- Three of these sit on a permanent-magnet rotor: one at each end and one between its two stacks.
- Shaft: 30 mm seat. The pack is clamped between a 36 mm collar and a nut with a 38 mm face.
- Stacks: 76.6 mm across, with magnets standing like spokes from radius 17.2 to 35.2. The plates must cover the magnets' ends without leading flux from pole to pole.
- Stator bore: 78 mm.
- The end plates must accept balancing putty (about 2 g/cm³), worth 10 g mm at each of eight angles.
- Speed 3,000 rpm; balance grade G2.5.
- 60,000 a year.

Plain steel would short the magnets through their ends, so the plate is 304, which is practically non-magnetic. One shape serves all three places and one die makes them: pierced at the first station, blanked at the next.

At 75 mm across, it covers the magnets by 2.3 mm and stays inside the rotor's own 76.6 mm. It is 4 mm thick.

Eight 8 mm holes on a 27.5 mm radius take the putty. One hole holds 201 mm³, or 0.4 g, which at that radius is 11 g mm.

A plate weighs about 105 g, so a bore 0.05 mm off centre would alone cost 5 g mm. The bore is therefore not left as pierced: it is turned to 30.03 mm, true to the rim, after blanking.

CAD program (CadQuery, mm):

```python
"""Rotor plate. Non-magnetic: one between the stacks, and one at each end for balancing."""

import cadquery as cq

SEAT_D = 30
POLES = 8
ROTOR_BORE = SEAT_D + 0.03
PLATE_D, PLATE_T = 75, 4
BALANCE_HOLE, BALANCE_R = 8, 27.5  # eight holes in each plate take balancing putty

plate = (
    cq.Workplane("XY")
    .circle(PLATE_D / 2)
    .circle(ROTOR_BORE / 2)
    .extrude(PLATE_T)
    .faces(">Z")
    .workplane(origin=(0, 0, PLATE_T))
    .polarArray(BALANCE_R, 0, 360, POLES)
    .hole(BALANCE_HOLE)
)

result = plate
```
